A tray of live bars lies on a row of battery cells. This part covers it and the row's two cable terminals. Datum: the tray's top, mid-row; x along the row, y across.
- Tray: 496 x 124 mm. Its sprue leaves a stub at the datum, 5.5 mm across and up to 0.6 mm high. Catches 8 mm wide on both sides, at x ±70 and ±210, stand out 0.7 mm, 5.5 mm down.
- Terminals: M5 studs at x ±254, y 47, over end plates 13 mm down. Each is opened alone, under a snap cap of 30 x 27 mm, centred 4.5 mm from the stud toward its cable.
- Cables: the left lug points outward and its cable rises. The right one leaves sideways, toward +y, in an 8.4 mm sleeve that may shift 2.7 mm each way.
- On top: five cable clips and a connector, with pegs for 5 mm holes.
- Thermistor leads, plug already fitted, rise at x 223.5, y -25.
- 118 V; 12 mm test finger; flame-retardant.
- 200,000 a year.

Fitters connect a charged row, so the lid must stay on while they work. Each terminal therefore has its own hatch, 27 x 21 mm, with two notches for its cap's latches.

Round each terminal a shroud hangs 12.7 mm down and ends 0.3 mm above the end plate, which serves as its floor. The sideways cable needs an opening of 8.4 + 2 x 2.7 = 13.8 mm. That is wider than the test finger and relies on the sleeve to fill it, so I would test there first. Left open until that cable is in, it would let a 12 mm finger pass with 1.8 mm to spare and reach the live terminal, even with the cap on. The shroud has no wall on the opening's inner side, and the hatch runs out through the lid's edge above it, so a loose plug would find no hold.

A blank therefore fills the opening: a piece of wall 17.9 mm long, moulded with the lid. A web, 0.5 mm thick at its top and 0.3 mm at its foot, holds it to the shroud's wall, and a nib of 0.5 x 1.5 mm to the hatch's edge. Its inner end laps the tray's side by 5 mm, so a finger can't push that end in. The outer end has only the web to hold it, so I would press there with the test finger on the first mouldings. Above it stay 1.5 mm under the cap and the cap's own 9 mm cable slot, both too narrow for the finger.

To fit the cable, the fitter lifts the cap, grips the blank's top edge with insulated pliers and tears it out. The wall is cut back 0.6 mm further than the cable needs, so that a stub of the web can't chafe the sleeve. PP is tough, so I would try the tear on the first mouldings. The blank can't go back: a workshop that takes this cable off a charged row must tape the opening shut.

Eight loops snap over the tray's catches. Their windows run up through the plate and widen by 3 degrees, so core and cavity form them without slides.

The thermistors' leads slide into a 4.5 mm slot that is open at the lid's end, because their plug couldn't pass a small hole. Six 5 mm holes take the pegs. Three long ribs stiffen the 1.5 mm plate.

Flame-retardant PP insulates and is supple enough for the loops. Injection moulding suits 200,000 a year.

The part in CadQuery (millimetres):

```python
"""Carrier lid."""

import math
import cadquery as cq

SIDES = (-1, 1)
DRAFT = 1
FINE_DRAFT = 0.5
SHUT_OFF, GATE_RELIEF = 3, 0.6  # the lean of an edge at which steel shuts on steel; room for what is left of a gate
THIN_WALL = 1.5
THIN_ROOT = 0.5
CLIP_HOLE = 5
LOOP_W = 8.6
CELL_T = 14
POLE_Y = 47
POLE_H = 3
CELLS = 28
WEB = 1
AIR_GAP = 1.2
SPACER = WEB + 2 * AIR_GAP
PITCH = CELL_T + SPACER
STACK_HALF = 252
FRAME_HALF = 62
END_T = 18
CARRIER_H, CARRIER_HALF, TUNNEL_END = 16, STACK_HALF - 4, STACK_HALF - 2
FLOAT = 2.7  # play along the row, for the carrier's growth with heat, its shrinkage and the cells' pitch
TERMINAL_X = STACK_HALF + 2
CELL_XS = [PITCH * (k - (CELLS - 1) / 2) for k in range(CELLS)]
MIDDLE_CELL = CELL_XS[CELLS // 2 - 1]
THERMISTORS = [(x, -25) for x in (CELL_XS[0], MIDDLE_CELL, CELL_XS[-1])]
LID_CATCHES, LID_CATCH_Z, LID_EDGE = [-210 + 140 * k for k in range(4)], CARRIER_H - 5.5, FRAME_HALF + 0.2 + THIN_WALL
LID_RIBS = (-58, 0, 28)
SHROUD = (CARRIER_HALF + 0.5, STACK_HALF + END_T + 3.5, POLE_Y - 16, LID_EDGE)
TERMINAL_CAP, TERMINAL_CAP_AT = (30, 27, 6), 4.5  # width, length, height; its middle, from the stud along the lug
LUG_TURNS = [(180, 90), (180, 0)]  # the way each lug points, at the left and the right end of each row
BLISTER_D = 9
BLANK_WEB = 0.5  # the web and the nib that hold the blank in the straight lug's way
CAP_LATCH_W = 6
SLEEVE_D = 8.4
CABLE_LANE = -44
CABLE_PEGS = [(-220, -17, -55), *((-165 + 120 * k, CABLE_LANE, 0) for k in range(4))]
PROBE_PEGS = [(223.5, 17, 90), (204, THERMISTORS[1][1], 180)]
LEAD_EXIT = (PROBE_PEGS[0][0], THERMISTORS[0][1])
LEAD_SLOT = 4.5


def rounded(width, length, radius):
    """A rectangle with rounded corners."""
    return cq.Sketch().rect(width, length).vertices().fillet(radius)


def lid_windows():
    """The openings of a lid's latch loops, which widen upward through its plate."""
    height = CARRIER_H + THIN_WALL - LID_CATCH_Z
    flare = 2 * height * math.tan(math.radians(SHUT_OFF))
    return (
        cq.Workplane("XY", origin=(0, 0, THIN_WALL))
        .pushPoints([(x, s * LID_EDGE) for x in LID_CATCHES for s in SIDES])
        .rect(LOOP_W + flare, 2 * THIN_WALL + 0.2 + flare)
        .extrude(-height, taper=SHUT_OFF)
    )


def cap_hatch(x, y, width, length):
    """The opening under a cap, and the two notches in which its latches stand, so that it can't slide."""
    opening = (
        cq.Workplane("XY", origin=(x, y, 0))
        .placeSketch(rounded(width - 2 * THIN_WALL, length - 4 * THIN_WALL, 1))
        .extrude(THIN_WALL)
    )
    notches = (
        cq.Workplane("XY", origin=(x, y, 0))
        .rect(CAP_LATCH_W + 0.4, length - 2 * THIN_WALL)
        .extrude(THIN_WALL)
    )
    return opening.union(notches)


turns = LUG_TURNS[0]
pegs = [*CABLE_PEGS, PROBE_PEGS[0]]

(x0, x1, y0, y1), (width, length, _) = SHROUD, TERMINAL_CAP
skirt, way_out = POLE_H + 0.3 - CARRIER_H, SLEEVE_D + 2 * (FLOAT + GATE_RELIEF)  # with room for the stub of the blank's web
shroud_y = (y0 + y1) / 2

lid = cq.Workplane("XY").placeSketch(rounded(2 * TUNNEL_END, 2 * LID_EDGE, 2)).extrude(THIN_WALL)
lid = lid.union(
    cq.Workplane("XY", origin=(0, shroud_y, 0)).placeSketch(rounded(2 * x1, y1 - y0, 2)).extrude(THIN_WALL)
)
for e in SIDES:
    shroud = (
        cq.Workplane("XY", origin=(e * (x0 + x1) / 2, shroud_y, 0))
        .placeSketch(rounded(x1 - x0, y1 - y0, 2))
        .extrude(skirt, taper=FINE_DRAFT)
    )
    cavity = (
        cq.Workplane("XY", origin=(e * (x1 - THIN_WALL) / 2, shroud_y, skirt))
        .placeSketch(rounded(x1 - THIN_WALL, y1 - y0 - 2 * THIN_WALL, 1))
        .extrude(-skirt, taper=FINE_DRAFT)
    )
    lid = lid.union(shroud.cut(cavity))

for e, turn in zip(SIDES, turns):
    hatch = cap_hatch(TERMINAL_CAP_AT, 0, width, length)
    lid = lid.cut(hatch.rotate((0, 0, 0), (0, 0, 1), turn).translate((e * TERMINAL_X, POLE_Y, 0)))
    if turn == 90:  # the straight lug leaves through the side
        lid = lid.cut(
            cq.Workplane("XY", origin=(e * TERMINAL_X, y1, skirt))
            .rect(way_out, 6)
            .extrude(-skirt, taper=FINE_DRAFT)
        )
        # Until then a blank fills the way. It hangs by a nib under the hatch's edge and by a thin web, and is torn out
        start = TERMINAL_X - length / 2 + 2 * THIN_WALL - BLANK_WEB
        end = TERMINAL_X + way_out / 2 - GATE_RELIEF
        for x, along, thick in (((start + end) / 2, end - start, THIN_WALL), (end, 2 * THIN_WALL, BLANK_WEB)):
            lid = lid.union(
                cq.Workplane("XY", origin=(e * x, y1 - THIN_WALL / 2, 0))
                .rect(along, thick)
                .extrude(skirt, taper=FINE_DRAFT)
            )

loops = (
    cq.Workplane("XY")
    .pushPoints([(x, s * (LID_EDGE - THIN_WALL / 2)) for x in LID_CATCHES for s in SIDES])
    .rect(15.5, THIN_WALL)
    .extrude(-8.5, taper=FINE_DRAFT)
)
lid = lid.union(loops).cut(lid_windows())

ribs = (
    cq.Workplane("XY", origin=(0, 0, THIN_WALL))
    .pushPoints([(0, y) for y in LID_RIBS])
    .rect(2 * STACK_HALF - 40, 1)
    .extrude(THIN_WALL, taper=DRAFT)
)
rib_roots = cq.selectors.BoxSelector(
    (-STACK_HALF, LID_RIBS[0] - 1, THIN_WALL - 0.1),
    (STACK_HALF, LID_RIBS[-1] + 1, THIN_WALL + 0.1),
    boundingbox=True,
)
lid = lid.union(ribs).edges(rib_roots).fillet(THIN_ROOT)

lid = lid.cut(cq.Workplane("XY").pushPoints([p[:2] for p in pegs]).circle(CLIP_HOLE / 2).extrude(THIN_WALL))

# The thermistors' leads slide into a slot from the lid's end, so that their connector needn't be threaded
lid = lid.cut(
    cq.Workplane("XY", origin=(TUNNEL_END, LEAD_EXIT[1], 0))
    .placeSketch(rounded(2 * (TUNNEL_END - LEAD_EXIT[0] + LEAD_SLOT), LEAD_SLOT, 2))
    .extrude(THIN_WALL)
)

# A blister clears the stub of the carrier's sprue
lid = lid.union(
    cq.Workplane("XY", origin=(0, 0, THIN_WALL)).circle(BLISTER_D / 2 + THIN_WALL).extrude(GATE_RELIEF, taper=45)
)
lid = lid.cut(cq.Workplane("XY").circle(BLISTER_D / 2).extrude(GATE_RELIEF, taper=45))

result = lid
```
